Design the sheet that is stacked to make the stator core of a three-phase servo motor. We need 6.25 million a year.

An eight-pole rotor, 40.2 mm across, turns inside it at up to 4500 rpm, so the field alternates at up to 300 Hz. The core carries twelve coils, one to a tooth. Each tooth passes 0.4 mWb over a stack about 44 mm long. A winding needle 1.6 mm wide must enter between neighbouring teeth, past a 0.2 mm film on each side.

Outside, the core sits in an aluminium housing with a 75 mm H6 bore, which must still grip it at 110 °C. End insulators locate on the core with three 1.85 mm pegs, 34.5 mm from the axis, on the centre lines of every fourth tooth. The sheets must end up as one solid core.

At 300 Hz eddy losses matter. They rise with the square of thickness, so 0.5 mm sheet would double those of the 0.35 mm silicon steel chosen here. A progressive die stamps each layer as one ring, so the bore is as round as the die.

- **Bore** 41 mm, for a 0.4 mm air gap.
- **Teeth** 5.6 mm wide: 0.4 mWb over 5.6 x 44 mm is 1.6 T, below hard saturation.
- **Slot mouth** 2.4 mm. Two films leave 2.0 mm, so the needle has 0.2 mm a side.
- **Back iron** 3.4 mm at its thinnest, behind the slots.
- **Outside** 75.15 mm. Heated by 90 °C, the aluminium bore gains about 0.08 mm on the steel, which leaves half the nominal fit.

Twelve grooves of 1 mm radius in the rim take the stacking jig and the weld seams. They lie behind the teeth, where the back iron is deepest. Three 2 mm holes take the pegs.

The part in build123d (millimetres):

```python
"""Stator lamination. The twelve tooth segments of a layer are stamped as one ring"""

import math
from build123d import *

REAR_BORE = 75
TEETH = 12
TOOTH_ANGLE = 360 / TEETH
SHEET = 0.35
SHRINK_FIT = 0.15
STATOR_BORE = 41
TOOTH_W, SHOE_AT, YOKE_AT, SLOT_MOUTH, SLOT_R = 5.6, 21.5, 33, 2.4, 0.25
SEAM_R = 1
PEG_AT = 34.5
PEG_HOLE = 2


def turned(point, angle):
    c, s = math.cos(math.radians(angle)), math.sin(math.radians(angle))
    return (point[0] * c - point[1] * s, point[0] * s + point[1] * c)


def around(point, count, start=0):
    return [turned(point, start + 360 * k / count) for k in range(count)]


def lean(height, angle):
    return height * math.tan(math.radians(angle))


PEGS = around((PEG_AT, 0), 3)


def slot_wall(inset, mouth, tip, radius):
    """The corners round the slot on +x, so far inside the iron. Both ends run along the mouth to x = tip."""
    half = TOOTH_ANGLE / 2
    shoe, yoke, flank, cos = SHOE_AT + inset, YOKE_AT - inset, TOOTH_W / 2 + inset, math.cos(math.radians(half))
    side = [(tip, -mouth / 2), (shoe / cos - lean(mouth / 2, half), -mouth / 2, radius), (*turned((shoe, flank), -half), radius), (*turned((yoke, flank), -half), radius)]
    return [*side, (yoke / cos, 0, radius), *[(x, -y, *r) for x, y, *r in side[::-1]]]


SLOT_OUTLINE = slot_wall(0, SLOT_MOUTH, STATOR_BORE / 2 - 1, SLOT_R)


def figure(points, plane=Plane.XY):
    """A face through the points; a third number rounds that corner."""
    corners = [point[:2] for point in points]
    clockwise = sum(a[0] * b[1] - a[1] * b[0] for a, b in zip(corners, corners[1:] + corners[:1])) < 0
    with BuildSketch(plane) as sketch:
        Polygon(*(corners[::-1] if clockwise else corners), align=None)
        for x, y, *radius in points:
            if radius:
                fillet(sketch.vertices().sort_by_distance((x, y, 0))[0], radius[0])
    return sketch.sketch


def annulus(outside, bore):
    with BuildSketch() as sketch:
        Circle(outside / 2)
        Circle(bore / 2, mode=Mode.SUBTRACT)
    return sketch.sketch


with BuildPart() as lamination:
    with BuildSketch():
        add(annulus(REAR_BORE + SHRINK_FIT, STATOR_BORE))
        with PolarLocations(0, TEETH, TOOTH_ANGLE / 2):
            add(figure(SLOT_OUTLINE), mode=Mode.SUBTRACT)
        with PolarLocations(REAR_BORE / 2, TEETH):  # grooves for the stacking jig and the weld seams
            Circle(SEAM_R, mode=Mode.SUBTRACT)
        with Locations(*PEGS):
            Circle(PEG_HOLE / 2, mode=Mode.SUBTRACT)
    extrude(amount=SHEET)

result = lamination.part
```
